Each arm of a camera drone is a 45 mm tube with a 1 mm wall, and this fitting ties its inner end to the centre frame. Taking the tube's end as zero, the frame's two plates lie 25 mm apart about the arm's axis and have holes for M4 screws 9 and 53 mm inboard, 14 mm to each side; the rotors lift with up to 61 N at 516 mm outboard, and four 3.5 mm wires and two of 1.6 mm must pass along the axis. The arm is changed as a unit through a 45.4 mm hole in the body cover, so the fitting has to follow it through, and 60 are made a year.

At the middle of the screws the moment is 61 N x 547 mm = 33 N m. Across the 25 mm between the plates that makes 1.3 kN in each, or about 330 N for each of its four screws.

I mill it from 6061 as a fork, 36 mm wide and 24.9 mm high. Its diagonal is 44 mm, so it passes the 45.4 mm hole. At the full 25 mm of the gap between the plates it would have no play, and might bind there when an arm is changed, so it is 0.1 mm lower. The screws then draw the plates onto it. The two prongs are 3.5 mm thick and grow to 8 mm at the screws, which have 8 mm of thread. Between them the wires run free.

On the tube's side, a 3 mm flange stops against the end and a hollow spigot, 42.7 mm across and 16 mm long, is bonded inside. There the adhesive sees about 1.4 MPa. Flats in the spigot's bore leave metal for an M3 set screw, which fixes the angle and backs up the bond. The fork's inside corners have a 4.2 mm radius for the cutter.

The part in CadQuery (millimetres):

```python
"""Spar root."""

import math
import cadquery as cq

GAP = 0.3
LEAD_IN = 0.5
SPAR_D, SPAR_WALL = 45, 1  # the arms' first modes, near 41 Hz
SPIGOT_L = 16
SPIGOT_BORE = 40
SPIGOT_FLAT = 18
SPIGOT_SCREW = 8
FLANGE_L = 3
SPIGOT, INSIDE_R = SPAR_D - 2 * SPAR_WALL - GAP, 4.2  # radius that the cutter leaves
WIRE_WAY, WIRE_WAY_R = (16, 22), 3.2
FORK_R = 5.2
FRAME_GAP = 25
ROOT_W = 36
ROOT_H = FRAME_GAP - 0.1  # play, to slide in between the frame's plates
ROOT_WEB = 3.5
ROOT_BOSS = 8
ROOT_ROWS = (-9, -53)
ROOT_THREAD = 8
M4_CORE = 3.3


def cup():
    """Inside a spigot: the flats leave metal for the set screw."""
    flats = cq.Workplane("YZ").rect(SPAR_D, 2 * SPIGOT_FLAT).extrude(SPIGOT_L)
    return (
        cq.Workplane("YZ")
        .circle(SPIGOT_BORE / 2)
        .extrude(SPIGOT_L)
        .intersect(flats)
        .edges("|X")
        .filter(lambda e: abs(e.Center().z) > 1)
        .fillet(FORK_R)
    )


def spigot():
    """The cup that is bonded into a spar, with its lead-in."""
    screw = cq.Workplane("XY", origin=(SPIGOT_SCREW, 0, 0)).circle(3 / 2).extrude(SPIGOT)
    return (
        cq.Workplane("YZ")
        .circle(SPIGOT / 2)
        .extrude(SPIGOT_L)
        .faces(">X")
        .edges()
        .chamfer(LEAD_IN)
        .cut(cup())
        .cut(screw)
    )


def wire_way():
    return (
        cq.Workplane("YZ")
        .rect(*WIRE_WAY)
        .extrude(-(FLANGE_L + INSIDE_R))
        .edges("|X")
        .fillet(WIRE_WAY_R)
    )


def rounded_plate(half, inside, high):
    """A plate from the corners of its one half; those numbered in inside keep the cutter's radius."""

    def is_inside(edge):
        c = edge.Center()
        return any(math.dist((c.x, abs(c.y)), half[k]) < 0.01 for k in inside)

    return (
        cq.Workplane("XY", origin=(0, 0, -high / 2))
        .polyline(half + [(x, -y) for x, y in half[::-1]])
        .close()
        .extrude(high)
        .edges("|Z")
        .filter(is_inside)
        .fillet(INSIDE_R)
    )


ROOT_SCREWS = [(x, side * (ROOT_W - ROOT_BOSS) / 2) for x in ROOT_ROWS for side in (-1, 1)]
ROOT_TIP = ROOT_ROWS[1] - ROOT_BOSS / 2


def root_nose():
    outer, web, boss = (ROOT_W / 2 - size for size in (0, ROOT_WEB, ROOT_BOSS))
    near, far, corner = ROOT_ROWS[0] - 3, ROOT_ROWS[1] + 3, 2
    tip = [(ROOT_TIP + corner, outer), (ROOT_TIP, outer - corner), (ROOT_TIP, boss + corner), (ROOT_TIP + corner, boss)]
    bay = [(far, boss), (far + web - boss, web), (near - web + boss, web), (near, boss)]
    half = [(0, SPAR_D), (-FLANGE_L, SPAR_D), (-FLANGE_L, outer), *tip, *bay, (-FLANGE_L, boss)]
    return rounded_plate(half, (2, 8, 9, 11), ROOT_H)


spar = cq.Workplane("YZ", origin=(-100, 0, 0)).circle(SPAR_D / 2).extrude(200)
flange = cq.Workplane("YZ").circle(SPAR_D / 2).extrude(-FLANGE_L)

root = (
    root_nose()
    .intersect(spar)
    .union(flange)
    .union(spigot())
    .cut(wire_way())
    .edges("|Y")
    .edges("<X")
    .chamfer(LEAD_IN)
)

# M4
root = (
    root.copyWorkplane(cq.Workplane("XY", origin=(0, 0, ROOT_H / 2)))
    .pushPoints(ROOT_SCREWS)
    .cboreHole(M4_CORE, 2 * 2, ROOT_THREAD)
)
root = (
    root.copyWorkplane(cq.Workplane(cq.Plane((0, 0, -ROOT_H / 2), (1, 0, 0), (0, 0, -1))))
    .pushPoints(ROOT_SCREWS)
    .hole(2 * 2, ROOT_THREAD)
)

result = root
```
